Each leg of a survey drone is an 18 mm carbon tube that leans outward 15 degrees, and this part fixes its upper end under the aircraft's flat floor. From the point where the tube's axis meets the floor, two M4 screws come down square to the floor, one at that point and one 15 mm inboard, each reaching 9 mm below it; the tube's end stops 13.5 mm short of the point, measured along its axis. A hard landing pushes up with 206 N at the skid, 102 mm further out. Legs must come off with a hand tool, work is outdoors, and the yearly need is 1,200.

The landing load makes 206 × 0.102 = 21 N m at the floor, which tries to tear the inboard side away. The top therefore reaches inboard as an 11 mm wide tab, and the second M4 screw holds it there.

I mill it from 6061-T6 with the tube's axis upright, then tilt it 15 degrees on an angle plate to face the seat and tap both threads. This way only the seat and threads are at an angle.

The tube enters 23.5 mm into an 18.05 mm bore with a 1.7 mm wall. A 1 mm slit at the mouth, between two ears, lets one M3 screw pinch it, so the tube comes out once that screw is loose. The slit ends before the top, and the closed ring above it keeps the socket stiff. The outer side is cut flat 11 mm from the axis.

CAD program (CadQuery, mm):

```python
"""Strut socket. The origin is where the tube's axis meets the floor; z runs up the tube and x points outboard, so the seat is tilted 15 degrees here."""

import math
import cadquery as cq

CLEAR = {2: 2.2, 2.5: 2.9, 3: 3.4, 4: 4.5}  # clearance holes
CLAMP_PLAY = 0.05  # a split bore is this much wider than its tube
SLIT = 1
LEAD_IN = 0.4
BLEND = 5.5  # inside corners of deep milled outlines
CORNER = 3.2  # inside corners of shallow ones
BODY_Z = 400
SAW_D = 50
LEG_D = 18
STRUT_L = 370
SPLAY = 15
SLEEVE_D = 36
SKID_Z = SLEEVE_D / 2
LEG_SPAN = (BODY_Z - SKID_Z) / math.cos(math.radians(SPLAY))  # along a strut, from the skid's axis to the hub's floor
COLLAR_R, COLLAR_EAR_W, COLLAR_EAR_H, COLLAR_EAR_X, COLLAR_SCREW_X, COLLAR_FLAT = 10.75, 10, 7, 18.5, 15, 11
TEE_FLOOR = 12
STRUT_SOCKET_L, STRUT_TAB_X, STRUT_TAB_W, STRUT_TAB_Z, STRUT_SCREW_PITCH = 37, -21, 11, -5, 15


def tan(degrees):
    return math.tan(math.radians(degrees))


STRUT_SOCKET_FLOOR = TEE_FLOOR + STRUT_L - LEG_SPAN
STRUT_SOCKET_SCREW_Z = -STRUT_SOCKET_L + COLLAR_EAR_H / 2
STRUT_SEAT = cq.Plane(origin=(0, 0, 0), xDir=(1, 0, -tan(SPLAY)), normal=(tan(SPLAY), 0, 1))  # the face that bears on the hub's floor

bottom = -STRUT_SOCKET_L
top = STRUT_TAB_Z + 15  # trimmed to the seat later
ear_top = bottom + COLLAR_EAR_H

# side view: a flat above the pair of ears
side = (
    cq.Workplane("XZ")
    .polyline([
        (-2 * COLLAR_R, bottom),
        (COLLAR_EAR_X, bottom),
        (COLLAR_EAR_X, ear_top),
        (COLLAR_FLAT, ear_top),
        (COLLAR_FLAT, top),
        (-2 * COLLAR_R, top),
    ])
    .close()
    .extrude(2 * COLLAR_R, both=True)
    .edges(cq.selectors.NearestToPointSelector((COLLAR_FLAT, 0, ear_top)))
    .fillet(CORNER)
    .edges("|Y").edges(">X")
    .fillet(2)
)

# round collar with its ears
ear = (
    cq.Workplane("XY", origin=(0, 0, bottom))
    .center((COLLAR_EAR_X + 1) / 2, 0)
    .rect(COLLAR_EAR_X + 1, COLLAR_EAR_W)
    .extrude(top - bottom)
)
collar = (
    cq.Workplane("XY", origin=(0, 0, bottom))
    .circle(COLLAR_R)
    .extrude(top - bottom)
    .union(ear)
    .edges("|Z").edges("<X")
    .fillet(CORNER)
    .intersect(side)
)

# tab for the inboard screw
slot = (
    cq.Workplane("XY", origin=(0, 0, STRUT_TAB_Z))
    .center(STRUT_TAB_X / 2, 0)
    .slot2D(-STRUT_TAB_X, STRUT_TAB_W)
    .extrude(top - STRUT_TAB_Z)
)
tab = (
    cq.Workplane("XY", origin=(0, 0, STRUT_TAB_Z))
    .circle(COLLAR_R)
    .extrude(top - STRUT_TAB_Z)
    .union(slot)
    .edges("|Z")
    .filter(lambda e: -COLLAR_R < e.Center().x < 0)
    .fillet(BLEND)
)

above_seat = cq.Workplane(STRUT_SEAT).rect(100, 100).extrude(50)
socket = collar.union(tab).cut(above_seat)

# bore for the strut, with its lead-in
bore_r = (LEG_D + CLAMP_PLAY) / 2
bore = (
    cq.Workplane("XZ")
    .polyline([
        (0, bottom),
        (bore_r + LEAD_IN, bottom),
        (bore_r, bottom + LEAD_IN),
        (bore_r, STRUT_SOCKET_FLOOR),
        (0, STRUT_SOCKET_FLOOR),
    ])
    .close()
    .revolve(360, (0, 0, 0), (0, 1, 0))
)
socket = socket.cut(bore)

# slit, with the middle of the slitting saw at the end of its cut
saw = (
    cq.Workplane("XZ", origin=(LEG_D / 2 - 4.5 + SAW_D / 2, 0, bottom))
    .circle(SAW_D / 2)
    .extrude(SLIT / 2, both=True)
)
socket = socket.cut(saw)

# pinch screw: clearance in one ear, thread in the other
screw = cq.Workplane("XZ", origin=(COLLAR_SCREW_X, 0, STRUT_SOCKET_SCREW_Z))
socket = socket.cut(screw.circle(CLEAR[3] / 2).extrude(COLLAR_R))
socket = socket.cut(screw.circle(3 / 2).extrude(-COLLAR_R))

# screw holes in the seat
for x, depth in ((0, 15.5), (-STRUT_SCREW_PITCH, 11)):
    socket = socket.cut(cq.Workplane(STRUT_SEAT).center(x, 0).circle(4 / 2).extrude(-depth))

result = socket
```
